- Closes the calibrated section of an energy meter and carries a seal wire, so that it can't be undone without breaking the seal. Two per meter, 100,000 a year.
- Datum: the screw's seat in the plastic cover, at the bottom of an 8.4 mm recess 11 mm deep.
- A washer, 4.3 x 8 x 0.5 mm, lies on the seat.
- The seat is 2.5 mm thick with a 3.7 mm hole. Below it the bore widens to 5.2 mm.
- An M4 insert, 8 mm long, begins 14 mm below the seat.
- A 1.6 mm hole for the 0.6 mm wire crosses the recess 2.1 mm above the seat, in one fixed direction.
- Once fitted, the screw must stay in the cover when undone.
- Indoor air.

To stay captive, the screw has a thread larger than its neck. Only the last 7 mm is rolled to M4; the neck is 3.55 mm and turns freely in the 3.7 mm hole. The thread forms its way through the plastic once, at assembly, and is then caught below the seat.

Length is 20 mm, which puts 5.5 mm of thread in the insert. Undone, the thread has 11.5 mm between insert and seat, so it comes fully free.

The head is 6.5 mm across and 5 mm high, tall enough for a driver recess above the wire holes. Two 1.3 mm holes cross at right angles, 1.6 mm up. One therefore lines up within an eighth of a turn, or 0.09 mm of travel.

Low-carbon steel suits cold heading and rolling; the holes are drilled afterwards, then the screw is zinc plated.

The model, in OpenSCAD:

```openscad
// Case screw. z = 0 is the head's underside, which rests on the washer, 0.5 mm above the cover's seat; the head points up.

$fn = 96;

SIDES = [-1, 1];
CASE_SCREW = [6.5, 20];  // head diameter, length
HEAD_H = 5;
RECESS_H = 1.8;
SLOT = [0.8, 1];  // width, depth
CROSS_HOLE = 1.3;
CROSS_Z = 1.6;
THREAD_D = 4;
THREAD_L = 7;
NECK_D = 3.55;
HEAD_CHAMFER = 0.5;
eps = 0.01;


function turn(p, angle) = [
    p.x * cos(angle) - p.y * sin(angle),
    p.x * sin(angle) + p.y * cos(angle)
];


module cross_recess(head_d) {
    arm = [[head_d * 0.3, -0.5], [head_d * 0.3, 0.5], [0.7, 0.7]];
    polygon([for (k = [0:3]) for (q = arm) turn(q, 90 * k)]);
}


module screw_body(head_d, length) {
    rotate_extrude()
        polygon([
            [0, -length],
            [THREAD_D / 2, -length],
            [THREAD_D / 2, THREAD_L - length],
            [NECK_D / 2, THREAD_L - length],
            [NECK_D / 2, 0],
            [head_d / 2, 0],
            [head_d / 2, HEAD_H - HEAD_CHAMFER],
            [head_d / 2 - HEAD_CHAMFER, HEAD_H],
            [0, HEAD_H]
        ]);
}


// Captive M4, with a slotted cross recess and two cross holes.
module sealing_screw(head_d, length) {
    difference() {
        screw_body(head_d, length);

        translate([0, 0, HEAD_H - RECESS_H])
            linear_extrude(RECESS_H + eps)
                cross_recess(head_d);

        translate([-head_d, -SLOT[0] / 2, HEAD_H - SLOT[1]])
            cube([2 * head_d, SLOT[0], SLOT[1] + eps]);

        for (s = SIDES)
            translate([0, 0, CROSS_Z])
                rotate([0, 90, 45 * s])
                    cylinder(d = CROSS_HOLE, h = 2 * head_d, center = true);
    }
}


sealing_screw(CASE_SCREW[0], CASE_SCREW[1]);
```
